In a clamped vacuum joint, an O-ring needs backing from outside against 0.19 N/mm of venting pressure (1.5 bar absolute inside, over 3.9 mm of height). This piece gives it, and must also stay on the O-ring by itself when the joint is open.

Datum: the joint's axis and middle plane. The free cord is FKM rubber of 75 Shore A, 5.33 ±0.13 mm thick, seated on a 76.4 mm diameter. Clamping squeezes it to 3.9 mm between flat flange faces, and it spreads outward. Hot, it pushes whatever surrounds it out by up to 1.6 mm all round; the piece must yield and return, without being pinched by the faces.

A bought coil supplies the closing pull, 4.7 N at most. It is 1.8 mm across and 28 mm long as fitted, with plain ends. It lies along a 45.45 mm radius in the middle plane, centred at 0 degrees, and is held about 3 mm from each end.

Stay within 95 mm diameter at rest and 96.6 mm when pushed out, with 0.4 mm allowed for off-centre play. It sits in air, up to 150 C. Yearly need: 10,000.

A closed ring can't grip the free cord and also give way when it spreads, so this one is split by a 0.8 mm saw cut at 0 degrees. It is turned from 6061-T6 tube: in air it needs no coating, and its walls can be dented onto the coil.

It is 92.9 mm outside, so pushed out by 1.6 mm it reaches 96.1 mm. If it stays round, that is 0.1 mm on the diameter inside the limit after play. At 3.8 mm thick it slides between faces 3.9 mm apart.

The coil can't hold the venting pressure alone: 0.19 N/mm on the 38.2 mm seat radius is 7.3 N of hoop pull, against its 4.7 N at most. Friction on the flange faces carries the rest. Squeezed by 27%, the cord presses on each face with roughly 5 N/mm, so even at a friction coefficient of 0.1 the two faces hold about 1 N/mm.

The 85.9 mm bore, as turned, overlaps the cord's crown by about 0.6 mm. A groove about 3.2 mm wide at the mouth and 0.8 mm deep takes that crown, and its edges, rounded to 0.3 mm, ride on the rubber.

The rim groove, 2.2 mm wide and 1.9 mm deep, sinks the coil 0.1 mm under the rim. At 14 degrees to each side of the split, both groove walls are pinched in by 18 degrees. They wrap the coil and bed 0.03 mm into its outline, which holds its plain ends without holes or hooks.

CAD program (CadQuery, mm):

```python
"""Outer ring. Both groove walls are pinched onto the spring near each of its ends."""

from math import cos, radians, sin, tan
import cadquery as cq

WIDTH = 7.9  # height of the box that cuts the split, well over the ring's thickness
WEB_T = 3.9  # the stop between the flange faces, ISO 1609
UNDERSIZE = 0.1  # turned this much under its fitted diameters
OUTER_D = 93 - UNDERSIZE
OUTER_BORE_D = 86 - UNDERSIZE
OUTER_T = WEB_T - 0.1  # free to slide outward between the clamped flanges
RIM_EDGE_R = 0.3
BORE_CHAMFER = 0.1
VEE_W = 3  # groove that straddles the cord, and takes its crown when it is squeezed
VEE_ANGLE = 45  # its flanks, from the axis
VEE_ROOT_R = 1.7
VEE_APEX_R = OUTER_BORE_D / 2 + VEE_W / 2 * tan(radians(VEE_ANGLE))
BRIM_R = 0.3  # the groove's two edges, which ride on the rubber
GROOVE_W = 2.2
GROOVE_DEPTH = 1.9  # sinks the spring just under the rim
GROOVE_ROOT_R = OUTER_D / 2 - GROOVE_DEPTH
SPLIT_W = 0.8
CRIMP_ANGLE = 14  # to each side of the split
CRIMP_LEAN = 18  # the groove walls are pinched in by this angle: 0.13 a side past the coil's outside
CRIMP_PUNCH_R = 5
CRIMP_BED = 0.03  # the walls wrap the coil; the metal that flows between its turns is a smooth bed
COIL_D = 1.8
SPRING_PATH_R = GROOVE_ROOT_R + COIL_D / 2


def make_outer_ring_blank():
    """The outer ring as turned and slit, before it is crimped."""
    bore_r, rim_r, half_t = OUTER_BORE_D / 2, OUTER_D / 2, OUTER_T / 2
    points = [
        (bore_r + BORE_CHAMFER, -half_t),
        (rim_r, -half_t),
        (rim_r, half_t),
        (bore_r + BORE_CHAMFER, half_t),
        (bore_r, half_t - BORE_CHAMFER),
        (bore_r, VEE_W / 2),
        (VEE_APEX_R, 0),
        (bore_r, -VEE_W / 2),
        (bore_r, -half_t + BORE_CHAMFER),
        (bore_r + BORE_CHAMFER, -half_t),
    ]
    brims = cq.selectors.BoxSelector(
        (bore_r - 0.01, -VEE_W / 2 - 0.01, -1), (bore_r + 0.01, VEE_W / 2 + 0.01, 1)
    )
    section = (
        cq.Sketch()
        .polygon(points)
        .vertices(">X").fillet(RIM_EDGE_R)
        .reset()
        .vertices(brims).fillet(BRIM_R)
        .reset()
        .vertices(cq.selectors.NearestToPointSelector((VEE_APEX_R, 0, 0))).fillet(VEE_ROOT_R)
        .reset()
        .push([(rim_r, 0)])
        .slot(2 * GROOVE_DEPTH - GROOVE_W, GROOVE_W, mode="s")  # rim groove
        .reset()
    )
    split = cq.Workplane("XY").box(OUTER_D, SPLIT_W, WIDTH, centered=(False, True, True))
    return cq.Workplane("XZ").placeSketch(section).revolve(360, (0, 0, 0), (0, 1, 0)).cut(split)


def crimp_punches(height):
    """Four round punches that lean into the planes z = +-height, from the groove's root outward."""
    leaning = cq.Plane(
        origin=(GROOVE_ROOT_R, 0, height),
        xDir=(0, 1, 0),
        normal=(cos(radians(CRIMP_LEAN)), 0, -sin(radians(CRIMP_LEAN))),
    )
    punch = (
        cq.Workplane(leaning)
        .workplane(offset=-0.5)
        .center(0, CRIMP_PUNCH_R)
        .circle(CRIMP_PUNCH_R)
        .extrude(2 * GROOVE_DEPTH)
        .mirror("XY", union=True)
    )
    return punch.rotate((0, 0, 0), (0, 0, 1), CRIMP_ANGLE).union(
        punch.rotate((0, 0, 0), (0, 0, 1), -CRIMP_ANGLE)
    )


spring = cq.Workplane(obj=cq.Solid.makeTorus(SPRING_PATH_R, COIL_D / 2 - CRIMP_BED))
pinched_walls = (
    crimp_punches(GROOVE_W / 2)
    .intersect(cq.Workplane("XY").cylinder(GROOVE_W, OUTER_D / 2))
    .cut(spring)
)

result = make_outer_ring_blank().union(pinched_walls).cut(crimp_punches(OUTER_T / 2))
```
